A tank cleaning crawler has a flat body between two track units. This cross member joins them, three to a robot, 36 a year. Heights are from the floor, widths from the centre line.

- The deck's underside is at 147 and the belly plate's top at 29. The belly plate takes M6 screws at 25 each side.
- The track units' faces stand at 123 each side. Each has M10 bolts at heights 57 and 133, which reach 15 in at most. At two of the three members it also has an 8 mm dowel at 95, which reaches 12 in.
- An 80 mm suction pipe runs through at height 106, on the centre line.
- Hoses need a clear passage each side, from 57 to 92 out and from 46 to 127 high.
- Each track pushes up with 1 kN, 190 out. Assume that one member takes it all.
- Oily sludge, water and sand get in.

The bolts enter the side edges, so the plate must be thick enough to tap: 20 mm leaves 5 mm beside an M10 thread. I laser-cut it from stainless 316, which the sludge doesn't rust. The edge holes are drilled, tapped and reamed once the body is welded, because welding would pull them out of line.

The pipe lies in a saddle 80.4 wide, open to the top, where the deck closes it. Each hose window is 40 x 88 with 8 mm corners. It leaves 28 mm beside it for the 22.5 mm deep bolt holes, and 15 mm above and below.

The deck, welded along the top edge, bridges the gap over the pipe, so the strips above and below a window share the load. With 1 kN acting 135 mm from the window's inner edge, each strip takes 135,000 / 103 = 1.3 kN along it and half the shear across it: 1,310 / 300 + 500 x 20 / 750 = 18 MPa.

The part in OpenSCAD (millimetres):

```openscad
// Bulkhead, drawn lying flat: x runs across the robot from its centre line, y up from the floor, and z through the plate's thickness.

$fn = 96;

PITCH = 40;
TEETH = 11;
PITCH_R = PITCH / 2 / sin(180 / TEETH);
CHAIN_TAB_H = 16;
PAD_RISE = 8;
AXLE_Z = round(PITCH_R) + CHAIN_TAB_H + PAD_RISE;
TRACK_Y = 190;
GAP = 57;  // from the chain's middle to each plate
INNER_T = 10;
BODY_Y = TRACK_Y - GAP - INNER_T;
DECK_Z = 151;
DECK_T = 4;
BELLY_Z = 29;
BELLY_SCREW_Y = 25;
BULKHEAD_T = 20;
BODY_BOLT_Z = 38;
DOWEL_D = 8;
DOWEL_IN = 12;
HOSE_WINDOW_AT = [75, 88];
HOSE_WINDOW = [40, 88];
HOSE_WINDOW_R = 8;
PIPE_D = 80;
PIPE_Z = 106;
PIPE_HOLE = PIPE_D + 0.4;
PRESS = 0.02;
COARSE = [[3, 0.5], [4, 0.7], [5, 0.8], [6, 1], [8, 1.25], [10, 1.5], [12, 1.75]];
SIDES = [-1, 1];  // right, left
EPS = 0.01;

top = DECK_Z - DECK_T;
saddle = PIPE_HOLE / 2;

// A hole down from the origin.
module drilled(d, depth) {
    translate([0, 0, -depth])
        cylinder(d = d, h = depth + EPS);
}

// A blind thread down from the origin, drilled three pitches deeper.
module tapped(d, depth) {
    pitch = lookup(d, COARSE);
    drilled(d, depth);
    translate([0, 0, -depth - 3 * pitch])
        cylinder(d = d - pitch, h = 3 * pitch + EPS);
}

module profile() {
    difference() {
        translate([-BODY_Y, BELLY_Z])
            square([2 * BODY_Y, top - BELLY_Z]);
        translate([0, PIPE_Z]) {
            circle(saddle, $fn = 192);
            translate([-saddle, 0])
                square(2 * saddle);
        }
        for (side = SIDES)
            translate([side * HOSE_WINDOW_AT[0], HOSE_WINDOW_AT[1]])
                offset(r = HOSE_WINDOW_R)
                    square([HOSE_WINDOW[0] - 2 * HOSE_WINDOW_R, HOSE_WINDOW[1] - 2 * HOSE_WINDOW_R], center = true);
    }
}

difference() {
    linear_extrude(BULKHEAD_T)
        profile();

    for (side = SIDES) {
        // body bolts and dowel
        translate([side * BODY_Y, AXLE_Z, BULKHEAD_T / 2])
            rotate([0, side * 90, 0]) {
                for (k = SIDES)
                    translate([0, k * BODY_BOLT_Z, 0])
                        tapped(10, 18);
                drilled(DOWEL_D - PRESS, DOWEL_IN + 3);
            }

        // belly screws
        translate([side * BELLY_SCREW_Y, BELLY_Z, BULKHEAD_T / 2])
            rotate([90, 0, 0])
                tapped(6, 12);
    }
}
```
